The side wall of a round ion source has three jobs: it returns the magnet's flux (about 166 µWb) from the front plate to the bottom plate, radiates heat, and lets stray gas out. It stands in a vacuum chamber at about 430 °C, without water cooling.

Datum: its lower end and axis, angles from +X. Both plates have 87.9 mm spigots and 94 mm rims, and the rims' faces are 73.2 mm apart. Hand-tightened knobs clamp the wall between them. A support ring 87 mm across stands inside, and the wall must lift off over it. Two M3 screws hold the wall to the bottom plate, 3.5 mm up at 120° and 240°. A 3.175 mm gas tube passes straight in at -30°, 25.5 mm up, and is drawn out the same way.

About 0.065 mbar·l/s of gas leaks into the body and must escape to the chamber without raising the pressure round live terminals. Yearly need: 150.

Flux and heat both land on this wall. I use 430 stainless, which is magnetic and needs no coat, turned from tube with parallel ends. The 88 mm bore has 0.1 mm play on the spigots and passes the 87 mm ring.

Two 12 mm ports and two 5.5 mm vents, all 13.5 mm up, let the body pump out. Their 2.7 cm² passes about 25 l/s of nitrogen (9 l/s per cm² here), so the leak adds only 0.065 / 25 = 0.003 mbar. They take 35 mm of the 286 mm circumference. The 3 mm wall keeps about 750 mm² there and carries 0.22 T, far from saturation.

The outside is tumbled matt. At 430 °C and an emissivity of 0.45 it radiates 0.45 x 13.8 kW/m² x 0.0216 m² = 134 W; bright metal at 0.2 would give 60 W. The gas tube's hole is 5 mm, so the tube slides through with 0.9 mm all round.

CAD program (CadQuery, mm):

```python
"""Shell."""

import cadquery as cq

CLEAR = {3: 3.4, 4: 4.5, 5: 5.5}
EDGE = 0.3
BODY_D, BODY_H, SHELL_T, RIM_T = 94, 76.2, 3, 1.5
SHELL_BORE, SHELL_H = BODY_D - 2 * SHELL_T, BODY_H - 2 * RIM_T
PORT_D, PORT_H, PORT_ANGLES = 12, 13.5, (-45, 0)
VENT_D, VENT_ANGLES = 5.5, (-22.5, 22.5)  # ports and vents let the chamber pump the body out
FIX_ANGLES = (120, 240)
FIX_H = 5
GAS_ANGLE = -30
TUBE_H = 27
TUBE_HOLE = 5
SHELL_HOLES = [(PORT_D, PORT_H, PORT_ANGLES), (VENT_D, PORT_H, VENT_ANGLES), (TUBE_HOLE, TUBE_H - RIM_T, [GAS_ANGLE]),
               (CLEAR[3], FIX_H - RIM_T, FIX_ANGLES)]


def radial(d, height, angle):
    """A cutter of diameter d through the wall, pointing outward."""
    return (
        cq.Workplane("YZ", origin=(BODY_D / 2 - 1.5 * SHELL_T, 0, height))
        .circle(d / 2)
        .extrude(2 * SHELL_T)
        .rotate((0, 0, 0), (0, 0, 1), angle)
    )


shell = (
    cq.Workplane("XY")
    .circle(BODY_D / 2)
    .circle(SHELL_BORE / 2)
    .extrude(SHELL_H)
    .edges("%CIRCLE")
    .edges(cq.selectors.RadiusNthSelector(0))
    .chamfer(EDGE)
)
for d, height, angles in SHELL_HOLES:
    for angle in angles:
        shell = shell.cut(radial(d, height, angle))

result = shell
```
